The plastic shell of a surgeon's viewer hangs under a metal plate that carries the optics. Two of these parts join them.
- The plate is 6 mm thick, with its underside 1,284 mm above the floor. The shell's floor is 2.5 mm thick, with its upper face at 1,080.5 mm.
- Both have 5.5 mm holes on the same two upright lines, 190 mm apart.
- The surgeon's brow may push the shell with 50 N, 165 mm above its floor.
- A lid fixed to the plate covers the shell, 0.5 mm above its rim. The rim's front stands 290 mm nearer the surgeon than the two lines of holes.
- The shell comes off from below for service, while these parts stay with the plate.
- Mirrors and displays stand nearby: keep within 30 mm across.
- Dry, indoors; 80 a year.

The distance between the two faces fixes the length at 203.5 mm. What remains is how thick the post is and how it is held.

The brow's push makes 50 x 0.165 = 8.2 N m at the shell's floor, about 4.1 N m for each post. A 20 mm bar of 6061-T6 has a section modulus of 785 mm³, so 4.1 N m is 5 MPa, and the 5.1 N m at the plate, worked out below, is 6.5. Strength would allow a thinner bar. The diameter is for the end faces: 20 mm spreads the clamping over the thin plastic floor.

The end faces alone can't keep the shell from rocking. Passed round a 20 mm face, 4.1 N m would bend the 2.5 mm floor to 6 x 4,100 / (2π x 10 x 2.5²) = 63 MPa, and its ABS yields at about 40. The lid stops the shell first: after a tilt of 0.5 / 290, or 0.1 degrees, the front rim meets it, and 8.2 / 0.29 = 28 N there balances the 8.2 N m. The posts still take the 50 N sideways at their lower ends, which makes 25 x 0.2035 = 5.1 N m in each at the plate. With the lid off, nobody may lean on the shell.

Each end has an M5 thread 15 mm deep, so the lower screw can be undone without disturbing the upper. The bar is used at its stock diameter, sawn, faced square to length in a lathe, drilled and tapped, then anodised. A sawn end that is 0.2 mm out of square would put the post's other end 2 mm off its hole.

The part in FreeCAD (millimetres):

```python
"""Viewer post, upright as fitted; z = 0 is its lower end, 1,080.5 above the room's floor."""

import FreeCAD as App
import Part
from FreeCAD import Vector

FORMED = 2.5
VIEWER = {"floor": 1078, "shoulder": 1290}
PITCH = {2: 0.4, 2.5: 0.45, 3: 0.5, 4: 0.7, 5: 0.8, 6: 1, 8: 1.25, 10: 1.5, 12: 1.75}
UP, DOWN = Vector(0, 0, 1), Vector(0, 0, -1)


def tapped(at, way, m, thread):
    """Threads stand at their major diameter; a blind hole ends in the drill's point."""
    pitch = PITCH[m]
    d = round(m - pitch, 2)
    depth = thread + 3 * pitch
    major = Part.makeCylinder(m / 2, thread, at, way)
    drilled = Part.makeCylinder(d / 2, depth, at, way)
    point = Part.makeCone(d / 2, 0, 0.3 * d, at + way * depth, way)
    return major.fuse([drilled, point])


OPTICS_Z = (VIEWER["shoulder"] - 6, VIEWER["shoulder"])
SHELL_POST = OPTICS_Z[0] - VIEWER["floor"] - FORMED
SHELL_POST_HOLES = [tapped(Vector(0, 0, 0), UP, 5, 15), tapped(Vector(0, 0, SHELL_POST), DOWN, 5, 15)]

piece = Part.makeCylinder(20 / 2, SHELL_POST)
for hole in SHELL_POST_HOLES:
    piece = piece.cut(hole)

result = piece.removeSplitter()
Part.show(result)
```
